This upright closes the handle side of a wardrobe's left door. Heights are from the door's lower edge, widths from the rails' shoulders.

- Three rails, 18 mm thick, meet it at heights 0 to 66, 751.5 to 817.5 and 1,503 to 1,569. Each has a tenon 5.8 mm thick and 11.5 long, in mid-thickness, and two 8 mm dowels, 26 mm apart, that reach 21 mm in.
- Two loose panels, 5.5 mm thick at the edge, reach 9.5 mm in and need 2.5 mm more to swell.
- The other door's edge is 69 mm away.
- Back: strike plates at heights 9.5 and 1,499.5, with 3 mm screws 31 mm apart about width 33.
- Front: handle with 2.5 mm screws at heights 752.5 and 816.5, width 33.
- Loads: 35 N pull at the handle; 14 Nm at each rail when a child hangs on the door.
- 2,000 a year.

Rails and panels both want a slot in the same edge, so one groove serves them all: 6 mm wide, 12 mm deep, open at both ends, cut in a single pass. It takes a third of the 18 mm thickness.

The stile is pine, 66 mm wide and 1,569 mm long, which leaves 3 mm to the other door. If the two dowels took the whole 14 Nm, each would pull 14 / 0.026 = 540 N. With the groove cut away, about 365 mm² of glue holds it, at 1.5 MPa. The holes are 22 mm deep.

A 4 mm round softens the front edges. Along the inner edge it stops near each rail, so most of the shoulder meets a square edge.

The strike pilots are 11 mm deep and the handle's 14 mm, so none breaks through. The back is bored first, then the inner edge is grooved and the front rounded, and a jig places the dowel holes.

CAD program (FreeCAD, mm):

```python
"""Left free stile. Origin: lower end of the outer edge, on the back face; mirrored at the end, so the rails' shoulders lie at x = -66."""

import math

import FreeCAD as App
import Part
from FreeCAD import Vector

RISE = 45  # of the door's arched top
FLOOR_Z = 127  # upper face of the wardrobe's floor, above the ground
HEADER_Z = 1630  # lower edge of the board that carries the upper catches, above the ground
DOOR_H = 1524
DOOR_T = 18
DOOR_Z = 124  # the door's lower edge, above the ground
FRAME, FRAME_R = 66, 4  # width of stiles and rails; radius on their front edges
FRAME_CUTTER = 8  # pilot of the cutter that leaves the stopped ends of that radius
MIDDLE = (DOOR_H + RISE) / 2  # middle rail and handle
GROOVE_W, GROOVE_D = 6, 12
RAIL_DOWELS = 26
RAIL_DOWEL_IN = 21
LOWER_H = MIDDLE - 1.5 * FRAME
UPPER_Z = MIDDLE + FRAME / 2
HANDLE_PILOT = (1.6, 14)
STRIKE_PILOT = (2, 11)
DOWEL_D = 8
GLUE_ROOM = 0.1  # on a dowel's hole
CATCH_H = 13
STRIKE_SCREWS = 31
STRIKE_Z = (FLOOR_Z + CATCH_H / 2, HEADER_Z - CATCH_H / 2)
HANDLE_SCREWS = 64


def pair(pitch):
    return -pitch / 2, pitch / 2


def drill(points, d, depth, direction):
    """Drill bits that start at points and go to depth along direction."""
    return [Part.makeCylinder(d / 2, depth, point, direction) for point in points]


def stile_stops(length):
    """Where the round on a stile's inner edge begins and ends, beside each panel."""
    inset = FRAME_CUTTER / 2
    return [(FRAME + inset, FRAME + LOWER_H - inset), (UPPER_Z + inset, length - FRAME - inset)]


def rail_dowels(length):
    """Heights of the dowels of bottom, middle and top rail in a stile."""
    return [z + dz for z in (FRAME / 2, MIDDLE, length - FRAME / 2) for dz in pair(RAIL_DOWELS)]


def stopped_round(z0, z1):
    """What the round-over cutter takes off a stile's inner edge from z0 to z1."""
    pilot = FRAME_CUTTER / 2
    reach = pilot + FRAME_R
    mid = FRAME_R * math.sqrt(0.5)

    def section(z):
        axis = Vector(FRAME + pilot, -DOOR_T, z)
        start = axis + Vector(-reach, 0, 0)
        end = axis + Vector(-pilot, FRAME_R, 0)
        lines = Part.makePolygon([start, axis, axis + Vector(0, FRAME_R, 0), end])
        arc = Part.Arc(end, axis + Vector(-reach + mid, FRAME_R - mid, 0), start).toShape()
        return Part.Face(Part.Wire(lines.Edges + [arc]))

    cut = section(z0).extrude(Vector(0, 0, z1 - z0))
    for z in (z0, z1):
        cut = cut.fuse(section(z).revolve(Vector(FRAME + pilot, -DOOR_T, z), Vector(0, 1, 0), 360))
    return cut.removeSplitter()


def stile(length):
    """Origin: lower end of the outer edge, on the back face; the grooved edge lies toward +x."""
    bar = Part.makeBox(FRAME, DOOR_T, length, Vector(0, -DOOR_T, 0))
    rounded = [
        e
        for e in bar.Edges
        if e.CenterOfMass.y < -DOOR_T + 0.1 and e.CenterOfMass.x < FRAME - 0.1
    ]
    bar = bar.makeFillet(FRAME_R, rounded)
    groove = Part.makeBox(
        GROOVE_D, GROOVE_W, length, Vector(FRAME - GROOVE_D, -(DOOR_T + GROOVE_W) / 2, 0)
    )
    bar = bar.cut(groove)
    for ends in stile_stops(length):
        bar = bar.cut(stopped_round(*ends))
    dowels = [Vector(FRAME, -DOOR_T / 2, z) for z in rail_dowels(length)]
    return bar.cut(drill(dowels, DOWEL_D + GLUE_ROOM, RAIL_DOWEL_IN + 1, Vector(-1, 0, 0)))


strike_points = [
    Vector(FRAME / 2 + dx, 0, z - DOOR_Z) for z in STRIKE_Z for dx in pair(STRIKE_SCREWS)
]
handle_points = [Vector(FRAME / 2, -DOOR_T, MIDDLE + dz) for dz in pair(HANDLE_SCREWS)]
strike_d, strike_depth = STRIKE_PILOT
handle_d, handle_depth = HANDLE_PILOT

bar = stile(DOOR_H + RISE)
bar = bar.cut(drill(strike_points, strike_d, strike_depth, Vector(0, -1, 0)))
bar = bar.cut(drill(handle_points, handle_d, handle_depth, Vector(0, 1, 0)))

result = bar.removeSplitter().mirror(Vector(0, 0, 0), Vector(1, 0, 0))
Part.show(result)
```
